Two thin plastic hemispheres, the lid and the bowl of a globe drinks cart, each turn on a steel spindle. Each needs a bearing at its pole: 3,000 a year.

Distances from the sphere's centre:
- The shell's inside radius is 248 mm. It has an 18 mm hole at the pole, where the wall is up to 4 mm thick.
- The outer end of the bowl's bearing runs on a washer at 252.5 mm. The lid hangs by the inner end of its bearing, on a washer at 200.5 mm.
- The spindle is 11.95 mm thick. It reaches 51 mm into the bowl's bearing and right through the lid's. At its collar it has a 0.5 mm root radius, which the lid's bearing can touch.
- In the bowl, a wooden floor rests on the bearing at 207.5 mm. It has a blind hole in its underside, 16 mm across and 8 deep.
- A guest leaning on the bowl tilts it with 36 N m.
- The bowl's rim must not wobble noticeably.

The shell is too thin for a screw, so the bearing needs a broad flange to glue, a long bore and a seat for the floor. One zinc die casting gives all three, and 3,000 a year can carry the die.

The flange is 64 mm across and 2.5 thick, with a face of 248 mm radius that fits the shell. If it took the whole 36 N m, the glue's edge would see 36,000 / 25,600 = 1.4 MPa, to be tested on the plastic.

The bush is 52 mm long with a 12 mm bore. The die's core pins need draft, so the bore is cast undersize, then drilled and reamed parallel. The 0.05 mm of play over about 49 mm lets the bowl's rim sag only 0.25 mm. The mouth is countersunk to 13 mm to clear the spindle's root radius.

The tube is 19 mm across at its inner shoulder, which carries the floor, and thickens towards the flange with 1 degree of draft. A neck 15.8 mm thick and 7 long centres the floor with room for glue.

The part in FreeCAD (millimetres):

```python
"""Pole bush."""

import math
import FreeCAD as App
import Part
from FreeCAD import Vector

GLUE = 0.1
DRAFT = 1  # degrees, on the die castings
SPHERE_D = 500
SHEET = 4  # the shells are formed from this, so the pole is no thicker
WALL = SHEET / 2  # the mean of a formed wall, which thins toward the rim
POLE_HOLE = 18
BORE = 12
ROOT = 0.5
BUSH_L, BUSH_PROUD, BUSH_D, FLANGE_D, FLANGE_T = 52, 0.5, 19, 64, 2.5  # proud of the thickest wall
NECK_D, NECK_L = 16, 7  # the bush's neck, in a blind seat under the floor
INSIDE_R = SPHERE_D / 2 - WALL
POLE = INSIDE_R + SHEET + BUSH_PROUD
SLOPE = math.tan(math.radians(DRAFT))


def inside(drop, sphere=INSIDE_R):
    """The shell's inside: its depth below the equator at a given radius, or its radius at a given depth."""
    return math.sqrt(sphere**2 - drop**2)


FLANGE_Z = POLE - inside(FLANGE_D / 2)


def radius_arc(start, end, radius):
    """An arc in the XZ plane that bulges to the left of its travel, or to the right if the radius is negative."""
    chord = end - start
    sag = abs(radius) - math.sqrt(radius**2 - (chord.Length / 2) ** 2)
    left = Vector(-chord.z, 0, chord.x).normalize()
    middle = (start + end) * 0.5 + left * math.copysign(sag, radius)
    return Part.Arc(start, middle, end).toShape()


def bush_casting():
    """From the outer end: a spigot through the shell, a flange that fits its inside, a tube, and a neck for the floor."""
    corner, hub = 0.4, POLE - inside(POLE_HOLE / 2)
    spigot, neck, shoulder = POLE_HOLE / 2 - corner, NECK_D / 2 - GLUE, BUSH_L - NECK_L
    root = POLE - INSIDE_R + FLANGE_T + 2
    tube = BUSH_D / 2 + (shoulder - root) * SLOPE

    bore_end = Vector(BORE / 2, 0, BUSH_L)
    spigot_end = Vector(spigot, 0, hub - corner)
    flange_start = Vector(POLE_HOLE / 2, 0, hub)
    flange_rim = Vector(FLANGE_D / 2, 0, FLANGE_Z)
    flange_root = Vector(tube + 2, 0, root - 2)
    tube_root = Vector(tube, 0, root)

    profile = Part.Wire([
        Part.makePolygon([
            bore_end,
            Vector(BORE / 2, 0, ROOT),
            Vector(BORE / 2 + ROOT, 0, 0),
            Vector(spigot - hub * SLOPE, 0, 0),
            spigot_end,
        ]),
        radius_arc(spigot_end, flange_start, corner),
        radius_arc(flange_start, flange_rim, -INSIDE_R),
        Part.makePolygon([
            flange_rim,
            Vector(FLANGE_D / 2 - FLANGE_T * SLOPE, 0, FLANGE_Z + FLANGE_T),
            flange_root,
        ]),
        radius_arc(flange_root, tube_root, 2.2),
        Part.makePolygon([
            tube_root,
            Vector(BUSH_D / 2, 0, shoulder),
            Vector(neck, 0, shoulder),
            Vector(neck - NECK_L * SLOPE, 0, BUSH_L),
            bore_end,
        ]),
    ])
    return Part.Face(profile).revolve(Vector(0, 0, 0), Vector(0, 0, 1), 360)


result = bush_casting()
Part.show(result)
```
